Background: a robot's lift carriage runs on two upright profile rails, one on each post of a welded steel frame. The posts are box tubes with 5 mm walls and a 60 mm wide face. They are not straight enough for a rail, and the frame is too tall for the mill. This part goes between post and rail.

It must:
- carry a rail 28 mm wide and 850 mm long, held by 11 M8 screws at 80 mm pitch, the first 25 mm from the end;
- give the rail a side to be lined up against;
- let the rail be set true after the frame is welded;
- keep clear of the runners, whose undersides pass 6 mm above the rail's base;
- hold a runner, 97 mm long, that pulls away from the post with up to 9 kN.

Eighty pieces a year.

A 5 mm tube wall is too thin for the rail's threads, so I weld on a bar that holds them: S235 flat, 35 x 20, sawn to the rail's 850 mm.

It can't be milled true once it is in the frame. Instead it has a rebate that leaves 1.5 mm under the rail and beside it. Steel-filled epoxy is cast there against a ground jig, and the screw holes are drilled and tapped through the same jig. Weld distortion then disappears in the resin.

The shoulder left by the rebate backs the resin at the rail's side. It rises 4 mm above the rail's base, which leaves 2 mm under the runners.

Below the resin, 14.5 mm of steel remains for each M8. A screw 25 mm long passes through 14 mm of rail and 1.5 mm of resin, and uses 9.5 mm of it. A 97 mm runner always covers at least one screw at 80 mm pitch. If one thread took all 9 kN, it would see about 9,000 / (0.75 x π x 8 x 9.5) = 50 MPa in shear.

The model, in OpenSCAD:

```openscad
// Lift rail seat.

$fn = 96;
eps = 0.01;

BEDDING = 1.5;
RAIL_W = 28;
RAIL_PITCH = 80;
LIFT_RAIL_HOLES = 11;
RAIL_END = 25;
RAIL_SEAT = [35, 20];
RAIL_SEAT_H = 16;
RAIL_SHOULDER = 6;
HOLE_D = 8;

function row(pitch, count, middle = 0) =
    [for (k = [0 : count - 1]) middle + (k - (count - 1) / 2) * pitch];

function rail_length(holes) = (holes - 1) * RAIL_PITCH + 2 * RAIL_END;

module rail_holes(holes, d, depth) {
    for (x = row(RAIL_PITCH, holes))
        translate([x, 0, -depth - eps])
            cylinder(d = d, h = depth + 2 * eps);
}

length = rail_length(LIFT_RAIL_HOLES);

difference() {
    translate([-length / 2, -RAIL_W / 2 - RAIL_SHOULDER, -RAIL_SEAT_H])
        cube([length, RAIL_SEAT[0], RAIL_SEAT[1]]);
    translate([-length / 2 - eps, -RAIL_W / 2 - BEDDING, -BEDDING])
        cube([length + 2 * eps, RAIL_SEAT[0], RAIL_SEAT[1]]);
    rail_holes(LIFT_RAIL_HOLES, HOLE_D, RAIL_SEAT_H);
}
```
